- Holds an idler wheel at its distance from the side wall of a small tracked robot.
- From the wall's outer face (0), the inner ring of the first bearing begins at 17.25 mm. That ring is 5.6 mm across outside; the outer ring begins at 5.8 mm and turns.
- An M4 screw is the axle. It runs through everything and clamps it to the wall with about 1.5 kN.
- At the front wheels the screw passes through a slot 4.3 mm wide, along which the axle is set.
- The wheel is pulled along the slot with up to 35 N, 24 mm from the wall. The joint must not open.
- Quantity: 40 a year.

The joint at the slot decides the diameter. With 8 mm, two segments of 17.6 mm² in all bear on the wall beside the slot. The clamp presses them with 1500 / 17.6 = 85 MPa. The wheel's pull, 35 × 24 = 840 N mm, takes about 66 MPa off at the outer edge, so the foot stays shut and the screw is spared the bending.

The length is 17.25 mm, straight from wall to bearing. The last 0.6 mm is a nose of 5.5 mm diameter, which touches the inner ring and clears the turning one. The nose carries the highest plain clamp pressure, 1500 / 10.6 = 142 MPa, which drawn brass bar stands.

The 4.1 mm bore fits closely on the screw and centres the piece. It is turned complete from C360 bar.

The part in OpenSCAD (millimetres):

```openscad
// Axle standoff.

$fn = 96;

SHEET = 1.5;
LEAD_IN = 0.3;
TRACK_Y = 79;
IDLER_ROW = 6;  // from the track's middle to the middle of each of the wheel's two discs
DISC_IN = TRACK_Y - IDLER_ROW - SHEET / 2;
AXLE_HOLE = 4.1;
AXLE_NOSE = 5.5;
NOSE_L = 0.6;
STANDOFF_D = 8;
DECK_W = 110;
WALL_OUT = DECK_W / 2;
STANDOFF_L = DISC_IN - WALL_OUT;

// A round piece about z, from (radius, z) corners.
module turned(profile) {
    rotate_extrude()
        polygon(profile);
}

length = STANDOFF_L;

bore = AXLE_HOLE / 2;
r = STANDOFF_D / 2;
nose = AXLE_NOSE / 2;

turned([
    [bore, 0],
    [r, 0],
    [r, length - NOSE_L - LEAD_IN],
    [r - LEAD_IN, length - NOSE_L],
    [nose, length - NOSE_L],
    [nose, length],
    [bore, length]
]);
```
